Inner arm of a small robot, between two upright hinges. Datum: shoulder axis at the underside, x toward the elbow.

- Shoulder reducer, from below: 110 mm in diameter, face at z 15, twelve M4 on a 102 mm circle, O-ring 90 × 1.5.
- Elbow reducer, from above at x 155: 90 mm in diameter, face at z 11, twelve M3 on 84 mm, O-ring 73 × 1.5. Both circles start at 15°.
- Grease lid under the elbow: 64 × 1.5 mm, four M3 on 55 mm, O-ring 42 × 1.5.
- Stop peg, from below at x 87: 40 mm foot on a floor at z 20, six M4 on 32 mm. It may push sideways with 15 kN, at z −12.
- 5 mm setting pins at (62.5, 0) and (120, 42).
- Free height: z −5 to 34.
- Peak torques: 98 and 74 N m.
- A 26 mm round stop on the forearm, 115 mm from the elbow axis, must meet the flanks near ±145°.
- The 155 mm must hold within 0.04 mm.
- 200 a year.

Two precise seats that open to opposite sides call for milling. I use 6061 plate and anodise it. The second set-up locates on bores cut in the first, which is what holds the 155 mm.

At 32 mm thick, the link stays 2 mm under the forearm. That leaves 17 mm of metal over the shoulder's seat and 11 mm under the elbow's. Both sets of screws are sunk from the far side, so the reducers can be fastened from outside. End radii of 61 and 51 mm leave 6 mm round the two bores, and a long arc blends the flanks.

The peg's foot sits in a 20 mm deep recess, with 12 mm of metal above it. Beside it, two pockets of 42 × 19 mm, 26 mm deep, take out weight. They leave 6 mm walls toward the recess and a 6 mm roof, so the top stays closed. A 38 mm hole under the elbow opens the grease room. A shallow scribed line on top marks the zero.

The model, in CadQuery:

```python
"""Link."""

import math
import cadquery as cq

PITCH = {3: 0.5, 4: 0.7}
CLEARANCE = {3: 3.4, 4: 4.5}
COUNTERBORE = {3: (6, 3.5), 4: (8, 4.5)}  # diameter, depth
CORD, GROOVE_W, GROOVE_DEPTH = 1.5, 2, 1.15  # O-rings in a face
LEAD_IN = 0.5

LINK_LENGTH = 155
ZERO_PIN_D = 5  # one setting pin finds the zero of all three axes; its tip is a diamond, which bears only along the motion
SHOULDER_GEAR = {"outer": 110, "circle": 102, "height": 37, "brim_oring": 90}
ELBOW_GEAR = {"outer": 90, "circle": 84, "brim_oring": 73}
OUTPUT_SCREWS = 12
OUTPUT_START = 15
BASE_H = 164
FLANGE_DROP = 17
FLANGE_FLOOR = 14
SHOULDER_MOTOR_Z = BASE_H - FLANGE_DROP
SHOULDER_GEAR_Z = SHOULDER_MOTOR_Z + FLANGE_FLOOR
ZERO_PIN_X = 62.5
LINK_Z, LINK_T, LINK_R1, LINK_R2, LINK_BLEND, LINK_CHAMFER = 183, 32, 61, 51, 500, 1
SCRIBE, SCRIBE_W, SCRIBE_DEPTH = (75, 104), 1, 0.2  # the zero line
SHOULDER_SEAT = SHOULDER_GEAR_Z + SHOULDER_GEAR["height"] - LINK_Z
ELBOW_SEAT = 11
LINK_POCKETS, LINK_POCKET, LINK_POCKET_DEPTH, POCKET_CORNER = [(84, -35.5), (84, 35.5)], (42, 19), 26, 9
GREASE_HOLE, ELBOW_COVER_D, ELBOW_COVER_ORING, ELBOW_COVER_CIRCLE, LID_T, LID_GAP = 38, 64, 42, 55, 1.5, 0.3
PEG_X = 87
PEG_FOOT_D = 40
PEG_SEAT = 20
PEG_CIRCLE = 32
PEG_SCREWS = 6
ELBOW_PIN = (42, 35)  # in the forearm, from the elbow axis; with the elbow at +90 degrees it lies over the link's second pin hole


def above(z, x=0):
    """Workplane on a face that looks up."""
    return cq.Workplane("XY", origin=(x, 0, z))


def below(z, x=0):
    """Workplane on a face that looks down; its y axis is reversed."""
    return cq.Workplane(cq.Plane(origin=(x, 0, z), xDir=(1, 0, 0), normal=(0, 0, -1)))


def seat(body, mouth, d, depth):
    """A bore with a lead-in."""
    rim = cq.selectors.NearestToPointSelector(mouth.plane.origin.toTuple())
    return body.copyWorkplane(mouth).hole(d, depth).edges(rim).chamfer(LEAD_IN)


def oring_groove(body, mouth, oring_bore):
    return (
        body.copyWorkplane(mouth)
        .circle((oring_bore + CORD + GROOVE_W) / 2)
        .circle((oring_bore + CORD - GROOVE_W) / 2)
        .cutBlind(-GROOVE_DEPTH)
    )


def tap(size, depth):
    """Pilot diameter, thread diameter, thread depth and full depth."""
    return size - PITCH[size], size, depth, depth + 2 * PITCH[size]


# outline
blend_x = math.sqrt((LINK_R1 + LINK_BLEND) ** 2 - (LINK_R2 + LINK_BLEND) ** 2)
x, y = (v * LINK_R1 / (LINK_R1 + LINK_BLEND) for v in (blend_x, LINK_R2 + LINK_BLEND))
link = (
    cq.Workplane("XY")
    .moveTo(x, y)
    .threePointArc((-LINK_R1, 0), (x, -y))
    .tangentArcPoint((blend_x, -LINK_R2), relative=False)
    .lineTo(LINK_LENGTH, -LINK_R2)
    .threePointArc((LINK_LENGTH + LINK_R2, 0), (LINK_LENGTH, LINK_R2))
    .lineTo(blend_x, LINK_R2)
    .tangentArcPoint((x, y), relative=False)
    .close()
    .extrude(LINK_T)
    .faces(">Z")
    .chamfer(LINK_CHAMFER)
)

# reducer seats
link = seat(link, below(0), SHOULDER_GEAR["outer"], SHOULDER_SEAT)
link = oring_groove(link, below(SHOULDER_SEAT), SHOULDER_GEAR["brim_oring"])
link = seat(link, above(LINK_T, LINK_LENGTH), ELBOW_GEAR["outer"], LINK_T - ELBOW_SEAT)
link = oring_groove(link, above(ELBOW_SEAT, LINK_LENGTH), ELBOW_GEAR["brim_oring"])

# grease hole and elbow cover
link = (
    link.copyWorkplane(below(0, LINK_LENGTH))
    .hole(GREASE_HOLE)
    .copyWorkplane(below(0, LINK_LENGTH))
    .hole(ELBOW_COVER_D + 2 * LID_GAP, LID_T)
)
link = oring_groove(link, below(LID_T, LINK_LENGTH), ELBOW_COVER_ORING)

# peg seat
link = seat(link, below(0, PEG_X), PEG_FOOT_D, PEG_SEAT)

# pockets
pockets = (
    cq.Workplane("XY")
    .pushPoints(LINK_POCKETS)
    .rect(*LINK_POCKET)
    .extrude(LINK_POCKET_DEPTH)
    .edges("|Z")
    .fillet(POCKET_CORNER)
)
link = link.cut(pockets)

# zero line
link = (
    link.copyWorkplane(above(LINK_T, sum(SCRIBE) / 2))
    .slot2D(SCRIBE[1] - SCRIBE[0] + SCRIBE_W, SCRIBE_W)
    .cutBlind(-SCRIBE_DEPTH)
)

# shoulder screws
link = (
    link.copyWorkplane(above(LINK_T))
    .polarArray(SHOULDER_GEAR["circle"] / 2, OUTPUT_START, 360, OUTPUT_SCREWS)
    .cboreHole(CLEARANCE[4], *COUNTERBORE[4])
)

# zero pins
link = (
    link.copyWorkplane(below(0))
    .pushPoints([(ZERO_PIN_X, 0), (LINK_LENGTH - ELBOW_PIN[1], -ELBOW_PIN[0])])
    .cskHole(ZERO_PIN_D, ZERO_PIN_D + 2 * 0.3, 90)
)

# elbow screws
link = (
    link.copyWorkplane(below(0, LINK_LENGTH))
    .polarArray(ELBOW_GEAR["circle"] / 2, OUTPUT_START, 360, OUTPUT_SCREWS)
    .cboreHole(CLEARANCE[3], *COUNTERBORE[3])
)

# elbow cover screws
link = (
    link.copyWorkplane(below(LID_T, LINK_LENGTH))
    .polarArray(ELBOW_COVER_CIRCLE / 2, 45, 360, 4)
    .cboreHole(*tap(3, 5.5))
)

# peg screws
link = (
    link.copyWorkplane(below(PEG_SEAT, PEG_X))
    .polarArray(PEG_CIRCLE / 2, 30, 360, PEG_SCREWS)
    .cboreHole(*tap(4, 7.5))
)

result = link
```
